- Fixes a removable camera mast to a robot's welded steel guard frame.
- Frame side: a vertical round post, 12 mm across, structural steel.
- Mast side: a flat vertical face, 16 mm wide and 5 mm to the side of the post's axis, with two M6 threads and two 6 mm dowels, projecting 7 mm, in one upright line down its middle, 16 mm ahead of that axis.
- Heights from the lower thread: dowels at 14 and 61, upper thread at 75.
- The mast and camera weigh about 2 kg, centred some 140 mm above the middle of the joint. Allow 5 g fore and aft.
- The mast must return to the same place after removal. Outdoors.
- One per robot, 40 robots a year.

The post is steel and the joint to it permanent, so the lug is S355 too and is welded on. It is a flat piece, 20 × 93 × 10 mm, laser-cut, then drilled, reamed and slotted in one set-up so that the hole pattern holds. Once welded, it is painted with the frame against rust, with the dowels' hole and slot masked and then greased.

It stands edge-on to the post, with a weld down each side. At 10 mm thick and centred on the post, its face falls on the mast's face 5 mm off the axis. The mast's face begins only 2 mm from the welded edge, so the weld on that side is ground flush.

The dowels locate and the screws only clamp. A 5 g shock gives 2 × 9.81 × 5 × 0.14 = 13.7 N m. Over dowels 47 mm apart that is 290 N each, and 340 N on the upper one with the push itself: 8 MPa on 6 × 7 mm. The upper dowel stands in a slot 8 mm long that points at the lower one: it stops the mast turning but forgives an error in spacing.

The model, in FreeCAD:

```python
"""Mast lug, drawn from the side: x runs forward, with the post's axis at x = 96; y runs up, with the lower thread at y = 291; the face at z = 0 meets the mast."""

import FreeCAD as App
import Part
from FreeCAD import Vector

ROD_D = 12
FRAME_X = (4, 96)
MAST_LUG_Z, MAST_LUG_T, MAST_RAIL_X = (282, 375), 10, (104, 120)
MAST_SCREWS = [(sum(MAST_RAIL_X) / 2, z) for z in (291, 366)]
MAST_DOWELS = [(sum(MAST_RAIL_X) / 2, z) for z in (305, 352)]
CLEAR = {2: 2.4, 2.5: 2.9, 3: 3.4, 4: 4.5, 5: 5.5, 6: 6.6, 8: 9}
DOWEL_FLOAT = 1  # each way along its slot, for the second dowel of a pair


def oblong(x0, x1, y0, y1, z0, z1, r):
    box = Part.makeBox(x1 - x0, y1 - y0, z1 - z0, Vector(x0, y0, z0))
    corners = [e for e in box.Edges if e.BoundBox.ZLength > (z1 - z0) / 2]
    return box.makeFillet(r, corners)


def drill(points, d, z0, z1):
    return [Part.makeCylinder(d / 2, z1 - z0, Vector(x, y, z0)) for x, y in points]


def dowel_slot(dowels, d, z0, z1):
    """For the second of two dowels: it points at the first, so it clocks the piece whatever their distance."""
    first, second = (Vector(x, y, z0) for x, y in dowels)
    along = (first - second).normalize()
    side = Vector(along.y, -along.x, 0) * (d / 2)
    a, b = (second + along * (way * DOWEL_FLOAT) for way in (-1, 1))
    wire = Part.Wire([
        Part.LineSegment(a + side, b + side).toShape(),
        Part.Arc(b + side, b + along * (d / 2), b - side).toShape(),
        Part.LineSegment(b - side, a - side).toShape(),
        Part.Arc(a - side, a - along * (d / 2), a + side).toShape(),
    ])
    return Part.Face(wire).extrude(Vector(0, 0, z1 - z0))


lug = oblong(FRAME_X[1] + ROD_D / 2, MAST_RAIL_X[1] + 2, *MAST_LUG_Z, 0, MAST_LUG_T, 3)
tools = drill(MAST_SCREWS, CLEAR[6], 0, MAST_LUG_T)
tools += drill(MAST_DOWELS[:1], 6, 0, MAST_LUG_T)
tools.append(dowel_slot(MAST_DOWELS, 6, 0, MAST_LUG_T))

result = lug.cut(tools)
Part.show(result)
```
